Inside a humanoid serving robot, a steel mast ends below the shoulders, and a crossbar that carries the tray is bolted on top. This part is the mast's upper end.
- Mast: square steel tube, 25 x 25 x 2 mm, welded under this part's centre.
- Crossbar: its steel foot, 68 mm fore and aft by 50 mm across and 6 mm thick, lies on this part. It has four 6.6 mm holes, 48 mm fore and aft by 30 mm across. It must come off for service.
- The torso shell is lowered over the mast first. After that, the joint's screws can be driven only from above, through a neck opening 85 mm across.
- Load: 35 N m, tipping forward.
- 300 a year, indoors.

A nut under this joint would be hard to hold once the torso is on, so the threads go into the part itself: four M6, tapped in a 6 mm plate of S235. That gives six turns of thread and steel that welds readily to the mast. The shop cuts the outline and holes by laser and then taps them.

The outline is the foot's, 68 x 50 mm, with 8 mm corners, so the foot is backed right out to its edges. The long side lies fore and aft, against the load. When the crossbar tips forward over the front edge, the rear screws pull 58 mm behind it: 35 N m / 0.058 m = 600 N, or 300 N each.

The foot presses on the front edge with the same 600 N, 21.5 mm ahead of the mast's wall, and that bends the plate most. 600 x 21.5 / 300 mm³ = 43 MPa, so 6 mm is strong enough without gussets.

The model, in FreeCAD:

```python
"""Mast head."""

import FreeCAD as App
import Part
from FreeCAD import Vector

SIDES = (-1, 1)  # left, right
PLATE = 6
BAR_PLATE = (68, 50)
BAR_GRID = (48, 30)


def grid(dx, dy, x=0.0, y=0.0):
    return [(x + i * dx / 2, y + j * dy / 2) for i in SIDES for j in SIDES]


size = BAR_PLATE
holes = grid(*BAR_GRID)
d = 6

plate = Part.makeBox(*size, PLATE, Vector(-size[0] / 2, -size[1] / 2, 0))
corners = [e for e in plate.Edges if e.BoundBox.ZLength > PLATE / 2]
plate = plate.makeFillet(8, corners)

for x, y in holes:
    plate = plate.cut(Part.makeCylinder(d / 2, PLATE + 2, Vector(x, y, -1)))

result = plate
Part.show(result)
```
